The lower end of a levitated pump shaft is steered sideways by four electromagnets in a ring. This part is their common magnetic core.

- Datum: shaft axis, with 0° on one magnet's axis; the magnets stand 90° apart
- Steel ring on the shaft: 24.6 mm in diameter, 18 mm long. Magnetic gap 0.25 mm; the shaft may shift 0.2 mm endwise without changing the pull
- Each magnet has two coils of 66 turns at up to 1.7 A, and must pull 10 N with the shaft 0.125 mm off centre, away from it
- Aluminium column outside: 62 mm bore, slid on at 150 °C, still gripping at 120 °C
- Spacers above and below bear on the rim, from 59 to 62 mm
- A 3 mm rod runs through at 27.5 mm radius, 157.5°
- Leads pass outside 50 mm diameter at -45°, 0° and 45°
- Currents change quickly
- 1,200 a year

Fast-changing current would drive eddy currents in solid iron, so the core is a bonded stack of stamped NO20 sheet. The bore is ground to 25.1 mm for the 0.25 mm gap, and the outside to 62.09 mm for the column's grip.

Eight straight teeth make four pairs. Each is 7.5 mm wide and 16 mm high, so the shaft's ring overhangs by 1 mm at both ends and endwise movement does not change the pull. With the shaft 0.125 mm away, the field is 4π × 10⁻⁷ × 66 × 1.7/0.000375 = 0.38 T, and a pair pulls about 12 N.

The slots reach 44 mm diameter. Eight notches, 8 mm wide, let the leads past; only three are used, but a full set keeps the four magnets alike. They leave 3 mm of iron behind each slot. With the shaft centred, the teeth carry 0.56 T and that iron 0.56 × 7.5/3 = 1.4 T, still below saturation.

The model, in build123d:

```python
"""Lower radial core."""

from build123d import *

TIGHT = 0.09  # interference in the aluminium column, which heat opens by 0.07 at 120 °C
COLUMN_BORE = 62
RADIAL = (8, 7.5, 25.1, 44)
LOWER_RADIAL = (*RADIAL, 16)
NOTCH_R, NOTCH_W, NOTCH_STEP = 25, 8, 45  # ways for the leads
KEY_HOLE = 3.1
KEY_AT = (55, 1, 157.5)


def circle_of(bolts, z=0, under=False):
    d, count, start = bolts
    return [Pos(Z=z) * place * Rot(X=180 * under) for place in PolarLocations(d / 2, count, start).local_locations]


def notched_disc(bore, d):
    """Outline of the core, with the notches for the leads and the hole for the rod."""
    with BuildSketch() as disc:
        Circle(d / 2)
        Circle(bore / 2, mode=Mode.SUBTRACT)
        with PolarLocations(NOTCH_R + NOTCH_W, 360 // NOTCH_STEP):
            RectangleRounded(2 * NOTCH_W, NOTCH_W, 1, mode=Mode.SUBTRACT)
        with Locations(*circle_of(KEY_AT)):
            Circle(KEY_HOLE / 2, mode=Mode.SUBTRACT)
    return disc.sketch


def slots(teeth, width, bore, d):
    with BuildSketch() as room:
        Circle(d / 2)
        Circle(bore / 2, mode=Mode.SUBTRACT)
        with PolarLocations(d / 2, teeth, 180 / teeth):
            Rectangle(d, width, mode=Mode.SUBTRACT)
    return room.sketch


def core(teeth, width, bore, slot_d, height, stock):
    with BuildPart() as stack:
        extrude(notched_disc(bore - stock, COLUMN_BORE + TIGHT + stock), height)
        extrude(slots(teeth, width, bore - stock, slot_d), height, mode=Mode.SUBTRACT)
    return stack.part


stock = 0

result = core(*LOWER_RADIAL, stock)
```
